A serving robot scans the room with a lidar that hangs upside down through a cut-out in its deck. Design the piece that carries it.

Datum: the deck's underside, on the lidar's axis.
- Lidar: 170 g, body 60 x 60 mm. Its mounting face lies 36 mm above the datum, with M3 threads at (−22, −16) and (22, 16), x across and y rearward.
- Deck: 5 mm steel with a cut-out 82 mm wide that is open to the front; M4 threads at x ±52, y ±14, reached from below.
- The lidar must leave downward and forward together with its carrier, without touching the deck's upper side.
- Free height: 50 mm above the datum.
- The scan must stay level over bumps.
- Quantity: 1,000 a year.

The mounting face is above the deck, but the screws are reached from below. A hat section answers both: its flanges lie against the deck's underside and its crown rises through the cut-out.

I cut it from 2 mm mild steel, fold it four times and powder coat it. Inside it is 72 mm wide, which leaves 6 mm beside the lidar. Outside it is 76 mm, so it clears the 82 mm cut-out by 3 mm on each side. The flanges reach x ±60 to take the M4 screws, and the strip is 46 mm deep, enough for both rows.

Stiffness is ample. The lidar's 1.7 N on the 72 mm crown bends it by about 0.002 mm, and a bump several times harder still doesn't tilt the scan. Two plain holes in the crown take the M3 screws from above, on the bench, before the pair goes in.

The model, in FreeCAD:

```python
"""Lidar hanger. Carries the lidar upside down; it is screwed under the deck, and comes out downward and forward.

The origin is on the floor at the robot's middle, and the robot faces -y; the brief's datum lies at y = -190, z = 264.
"""

import math

import FreeCAD as App
import Part
from FreeCAD import Vector

SHEET_T = 2
DECK_Z = 264
LIDAR_Y = -190
LIDAR_W = 60
LIDAR_TOP = 300
LIDAR_SCREWS = [(-22, -16), (22, 16)]
HANGER_SCREWS = [(x, LIDAR_Y + y) for x in (-52, 52) for y in (-14, 14)]


def inset(points, t):
    """An open polyline moved by t to its left."""
    ways = [(b - a).normalize() for a, b in zip(points, points[1:])]
    moved = []
    for point, before, after in zip(points, ways[:1] + ways, ways + ways[-1:]):
        way = (before + after) * (1 / (1 + before.dot(after)))
        moved.append(point + Vector(-way.y, way.x, 0) * t)
    return moved


def folded(points, t):
    """The section of a sheet of thickness t that lies left of a polyline, with inside bends of radius t.

    All bends are square.
    """
    points = [Vector(x, y, 0) for x, y in points]
    other = inset(points, t)
    near, far = [(points[0], 0)], [(other[0], 0)]
    for a, b, c, mate in zip(points, points[1:], points[2:], other[1:]):
        turns_left = (b - a).cross(c - b).z > 0
        near.append((b, 2 * t if turns_left else t))
        far.append((mate, t if turns_left else 2 * t))
    near.append((points[-1], 0))
    far.append((other[-1], 0))

    corners = near + far[::-1]
    edges = []
    last = other[0]
    for (before, _), (corner, r), (after, _) in zip(corners[-1:] + corners, corners, corners[1:] + corners[:1]):
        back = (before - corner).normalize()
        ahead = (after - corner).normalize()
        start = corner + back * r
        edges.append(Part.LineSegment(last, start).toShape())
        last = corner + ahead * r
        if r:
            middle = corner + (back + ahead) * (r * (1 - math.sqrt(0.5)))
            edges.append(Part.Arc(start, middle, last).toShape())
    return Part.Face(Part.Wire(edges))


def bore(points, way, d, depth):
    """Plain holes that start at points and run along way."""
    return [Part.makeCylinder(d / 2, depth, Vector(*p), Vector(*way)) for p in points]


def through(points, d):
    """Upright holes through everything."""
    return bore([(x, y, -100) for x, y in points], (0, 0, 1), d, 1500)


x, low = LIDAR_W / 2 + 6, DECK_Z - SHEET_T
section = folded([(-x - 24, low), (-x, low), (-x, LIDAR_TOP), (x, LIDAR_TOP), (x, low), (x + 24, low)], SHEET_T)
section.Placement = App.Placement(Vector(0, LIDAR_Y + 23, 0), App.Rotation(Vector(1, 0, 0), 90))
hanger = section.extrude(Vector(0, -2 * 23, 0))
hanger = hanger.cut(through(HANGER_SCREWS, 4.5) + through([(x, LIDAR_Y + y) for x, y in LIDAR_SCREWS], 3.4))

result = hanger
Part.show(result)
```
